At the rear of a toy truck's hull two axles are dropped into open slots from above. Something has to close those slots and make up the missing hull wall. Sizes in mm: x rearward from the middle axle, y from the centre, z from the floor.

Behind x 18.5 the hull's rim is cut down to z 11.3; ahead of it the wall rises to 16.7. The hull is 24.4 wide with 1.1 walls and ends at x 26. The slots are in the side walls at x 20.8, 1.6 wide at the bottom. The axles are 1.5 thick, centred at z 8, and lift with 2.2 N at most.

Body screws, 1.7, pass upward at (27.9, ±6.5) between hull lugs at z 11.3 and body bosses at z 12.4. Gears 7.9 across turn inside at (20.8, ±5.4), z 12.9 to 13.8. Belts run outside y 13.3. We build 200,000 trucks a year.

Two loose caps would each need a fastener. I join them into a U that continues the hull's side and rear walls, so one ABS moulding closes both slots and the opening.

The walls are 1.1 mm thick like the hull's. At the rear that leaves a little over 0.1 mm beside the gears, so the wall can't grow inward. The U is open to the front, where the hull's own wall begins.

From each leg a tongue 1.5 mm wide reaches down into the slot. It ends at z 8.8, which is 0.05 mm above the axle, so the axle turns freely and can't climb.

Two lugs, 1.1 mm thick with 1.9 mm holes, fill the space between the hull's lugs and the body's bosses. The screws that hold the body clamp the retainer too, and it needs none of its own. It has no undercut, so a plain two-part mould makes it.

The model, in build123d:

```python
"""Retainer."""

from functools import cache
from math import radians, tan
from build123d import *

DRAFT = 0.7
LEAD = 0.2  # lead-in of small holes and pegs
SIDES = (-1, 1)
CLEAR_D = 1.9
DRIVE = (20.8, 8, 3.3)
AXLE_X, AXLE_Z, DRIVE_R = DRIVE
TUB_Y = 12.2
TUB_WALL = 1.1
TUB_TOP = 16.7
TUB_BACK = 26
TUB_LOW_TOP = 11.3
TUB_STEP_X = 18.5
REAR_SCREWS = [(27.9, s * 6.5) for s in SIDES]
LUG_W, LUG_T = 3.7, 1.1
SHAFT_SLOT = 1.6


def about(middle, size):
    return (middle - size / 2, middle + size / 2)


def both(half):
    return (-half, half)


def mirrored(span, s):
    return tuple(sorted(s * v for v in span))


def lean(height, draft=DRAFT):
    return abs(height) * tan(radians(draft))


def rectangle(x, y, z, r=0):
    with BuildSketch(Plane.XY.offset(z)) as sketch:
        with Locations((sum(x) / 2, sum(y) / 2)):
            Rectangle(x[1] - x[0], y[1] - y[0])
        if r:
            fillet(sketch.vertices(), r)
    return sketch.sketch


def outline(corners, plane, r=0):
    """A polygon; a corner's third number, or r, rounds it."""
    with BuildSketch(plane) as sketch:
        with BuildLine():
            Polyline([c[:2] for c in corners], close=True)
        make_face()
        for c in corners:
            if radius := (c[2] if len(c) > 2 else r):
                fillet(sketch.vertices().sort_by_distance((*c[:2], 0))[0], radius)
    return sketch.sketch


def block(x, y, z, draft=0, r=0, mode=Mode.ADD):
    """A pad or pocket from its root z[0] to its tip z[1], toward which it narrows by the draft."""
    less = lean(z[1] - z[0], draft)
    tip = rectangle((x[0] + less, x[1] - less), (y[0] + less, y[1] - less), z[1], r and max(r - less, r / 2))
    return loft([rectangle(x, y, z[0], r), tip], ruled=True, mode=mode)


def turned(profile, plane, mode=Mode.ADD):
    """Revolves (radius, height) corners about the plane's normal."""
    section = Plane(plane.origin, x_dir=plane.x_dir, z_dir=-plane.y_dir)
    return revolve(outline(profile, section), Axis(plane.origin, plane.z_dir), mode=mode)


def upright(at):
    return Plane((*at, 0), x_dir=(1, 0, 0), z_dir=(0, 0, 1))


def post(plane, d, z, draft=0, tip=0, mode=Mode.ADD):
    """A round boss from its root z[0] to its end z[1], with a chamfer at the end."""
    r, way = d / 2 - lean(z[1] - z[0], draft), 1 if z[1] > z[0] else -1
    end = [(r, z[1] - way * tip), (r - tip, z[1])] if tip else [(r, z[1])]
    return turned([(0, z[0]), (d / 2, z[0]), *end, (0, z[1])], plane, mode)


def bore(plane, d, z, lead=LEAD, draft=0):
    """A hole from its mouth z[0], where it has a lead-in, to z[1]."""
    way = 1 if z[1] > z[0] else -1
    mouth = [(d / 2 + lead, z[0]), (d / 2, z[0] + way * lead)] if lead else [(d / 2, z[0])]
    return turned([(0, z[0]), *mouth, (d / 2 - lean(z[1] - z[0], draft), z[1]), (0, z[1])], plane, Mode.SUBTRACT)


@cache
def make_retainer():
    front, back = TUB_STEP_X + 0.1, TUB_BACK + 0.05
    with BuildPart() as retainer:
        block((front, back), both(TUB_Y), (TUB_LOW_TOP, TUB_TOP), DRAFT)
        block((front - 1, back - 1.1), both(TUB_Y - TUB_WALL), (TUB_TOP, TUB_LOW_TOP), DRAFT, mode=Mode.SUBTRACT)
        for s in SIDES:
            block(about(AXLE_X, SHAFT_SLOT - 0.1), mirrored((TUB_Y - TUB_WALL, TUB_Y), s), (TUB_LOW_TOP, AXLE_Z + SHAFT_SLOT / 2))
        for x, y in REAR_SCREWS:
            post(upright((x, y)), LUG_W, (TUB_LOW_TOP, TUB_LOW_TOP + LUG_T))
            block((back - 0.5, x), about(y, LUG_W), (TUB_LOW_TOP, TUB_LOW_TOP + LUG_T))
            bore(upright((x, y)), CLEAR_D, (TUB_LOW_TOP, TUB_LOW_TOP + LUG_T), 0)
    return retainer.part


result = make_retainer()
```
